Front and rear members of a bedside cabinet's metal base are the same piece, two to a cabinet and 6,000 a year. Each joins two side members of 18 mm square section at right angles, to make a rectangle 492 mm long outside, with an 18 mm square leg under each corner. The cabinet sits on it through two round spacers of 16 mm diameter, 205 mm either side of the middle. M6 screws with heads 10 mm across and 6 mm high, each on a lock washer 11.8 mm across and 1.6 mm thick, pass up through them and must not show from the front. In the worst case, with heavy drawers open, one member carries 325 N at each spacer. The base is on view, is wiped with damp cloths, and must stay bright.

I use stainless steel 304 tube, 18 x 18 x 1.2 mm, which matches its neighbours and polishes without plating. Both ends are mitred at 45 degrees, so no open end shows and the welds follow the corners. The outer face is 492 mm long.

At each spacer the upper wall has a 7 mm hole for the screw. The lower wall has a 13 mm hole that lets the 11.8 mm washer, the 10 mm head and a key pass, so the head bears inside, through its washer, on the upper wall and stays out of sight. Tightening then doesn't squash the tube. The holes also vent the hollow during welding.

They fall where bending is greatest: 325 N x 32 mm from the leg's axis is 10,400 N mm. The drilled section has a modulus of about 190 mm³, so the stress is about 55 MPa, low for this steel.

The model, in FreeCAD:

```python
"""Long tube."""

import FreeCAD as App
import Part
from FreeCAD import Vector

WIDTH = 500
TUBE, TUBE_WALL, TUBE_R, FRAME_INSET = 18, 1.2, 1.5, 4
FRAME_W = WIDTH - 2 * FRAME_INSET
BOLT_X = 205
BOLT_HOLE = 7
ACCESS_HOLE = 13


def rounded_bar(length, side, radius):
    bar = Part.makeBox(length, side, side, Vector(-length / 2, -side / 2, -side / 2))
    long_edges = [e for e in bar.Edges if e.BoundBox.XLength > length / 2]
    return bar.makeFillet(radius, long_edges)


def tube(length):
    bore = TUBE - 2 * TUBE_WALL
    outer = rounded_bar(length, TUBE, TUBE_R)
    inner = rounded_bar(length, bore, TUBE_R - TUBE_WALL)
    return outer.cut(inner)


def make_short_tube(length):
    """Mitred at both ends; the frame's inside is toward +y."""
    middle = (length - TUBE) / 2
    outline = Part.makePolygon([
        Vector(-middle - TUBE, -TUBE, -TUBE),
        Vector(middle + TUBE, -TUBE, -TUBE),
        Vector(middle - TUBE, TUBE, -TUBE),
        Vector(-middle + TUBE, TUBE, -TUBE),
        Vector(-middle - TUBE, -TUBE, -TUBE),
    ])
    mitre = Part.Face(outline).extrude(Vector(0, 0, 2 * TUBE))
    return tube(length + 2).common(mitre)


rail = make_short_tube(FRAME_W)
for x in (-BOLT_X, BOLT_X):
    base = Vector(x, 0, -TUBE)
    rail = rail.cut(Part.makeCylinder(BOLT_HOLE / 2, 2 * TUBE, base))
    rail = rail.cut(Part.makeCylinder(ACCESS_HOLE / 2, TUBE, base))

result = rail
Part.show(result)
```
